Chips fall on a linear axis from above, and this part covers the 40 mm slot between its side covers while the carriage passes beneath it at up to 500 mm/s, over 300 mm, in two-shift work. It is held by pairs of M4 screws 30 mm apart, at 5 and 480 mm from the free end of the base, and lies on two magnets 4 mm wide and 47.4 mm apart. The carriage lifts it 7.5 mm over guides with 40 mm bends, starting 62.5 mm each side of its middle, through openings 54 mm wide; 1,000 are needed a year.

The strip has to be magnetic, springy and rust-resistant, which suits hard-rolled 301. It is laser-cut flat and blackened, with no permanent bend; the hump is only the shape it takes over the carriage.

Thickness is set by bending. At 0.15 mm over a 40 mm radius the stress is 190,000 x 0.15 / 80 = 356 MPa, which spring steel can repeat. Twice the thickness would double it.

A width of 52 mm covers both magnets to their outer edges and leaves 1 mm each side in the carriage openings. The ends run 6 mm past the screws. The free end has round 4.5 mm holes. The motor end has slots with 3 mm of adjustment, because the hump uses about 1.7 mm more strip than a straight run and the slack is taken up there.

The part in OpenSCAD (millimetres):

```openscad
// Dust strip. x = 0 is the middle of the hump, which runs along the strip with the carriage.

$fn = 96;

CLEARANCE_M4 = 4.5;
TOP_Z = 65;
CARRIAGE_X = 253;
STRIP_W = 52;
STRIP_T = 0.15;
HUMP_H = 7.5;
HUMP_R = 40;
HUMP_ANGLE = 15;
PRESSER_X = 62.5;
HUMP_SLOPE = (HUMP_H - (2 * HUMP_R + STRIP_T) * (1 - cos(HUMP_ANGLE))) / sin(HUMP_ANGLE);
CREST_X = PRESSER_X - (2 * HUMP_R + STRIP_T) * sin(HUMP_ANGLE) - HUMP_SLOPE * cos(HUMP_ANGLE);
CLAMP_XS = [5, 480];
CLAMP_W = 12;
CLAMP_SCREW_Y = 15;
STRIP_TAKE_UP = 3;
STRIP_ENDS = [CLAMP_XS[0] - CLAMP_W / 2 - CARRIAGE_X, CLAMP_XS[1] + CLAMP_W / 2 - CARRIAGE_X];

ARC_STEP = 0.5; // degrees
eps = 0.01;

function reversed(points) = [for (i = [len(points) - 1 : -1 : 0]) points[i]];

// One side of the hump, from the crest down to the presser.
function half_hump(lift) = concat(
    [for (i = [0 : HUMP_ANGLE / ARC_STEP])
        let (a = i * ARC_STEP, r = HUMP_R + lift)
        [CREST_X + r * sin(a), TOP_Z + HUMP_H - HUMP_R + r * cos(a)]],
    [for (i = [HUMP_ANGLE / ARC_STEP : -1 : 0])
        let (a = i * ARC_STEP, r = HUMP_R + STRIP_T - lift)
        [PRESSER_X - r * sin(a), TOP_Z + STRIP_T + HUMP_R - r * cos(a)]]
);

// The strip's course [x, z] over the carriage, lift above its underside, from x0 to x1.
function strip_line(lift, x0, x1) =
    let (half = half_hump(lift))
    concat(
        [[x0, TOP_Z + lift]],
        [for (p = reversed(half)) [-p[0], p[1]]],
        half,
        [[x1, TOP_Z + lift]]
    );

// Holes at the free end; slots at the motor end, where the slack is taken up.
module strip_holes(x0, x1) {
    for (y = [-CLAMP_SCREW_Y, CLAMP_SCREW_Y]) {
        translate([x0, y])
            circle(d = CLEARANCE_M4);
        hull()
            for (dx = [-STRIP_TAKE_UP / 2, STRIP_TAKE_UP / 2])
                translate([x1 + dx, y])
                    circle(d = CLEARANCE_M4);
    }
}

difference() {
    rotate([90, 0, 0])
        linear_extrude(height = STRIP_W, center = true)
            polygon(concat(
                strip_line(0, STRIP_ENDS[0], STRIP_ENDS[1]),
                reversed(strip_line(STRIP_T, STRIP_ENDS[0], STRIP_ENDS[1]))
            ));

    translate([0, 0, TOP_Z - eps])
        linear_extrude(height = STRIP_T + 2 * eps)
            strip_holes(CLAMP_XS[0] - CARRIAGE_X, CLAMP_XS[1] - CARRIAGE_X);
}
```
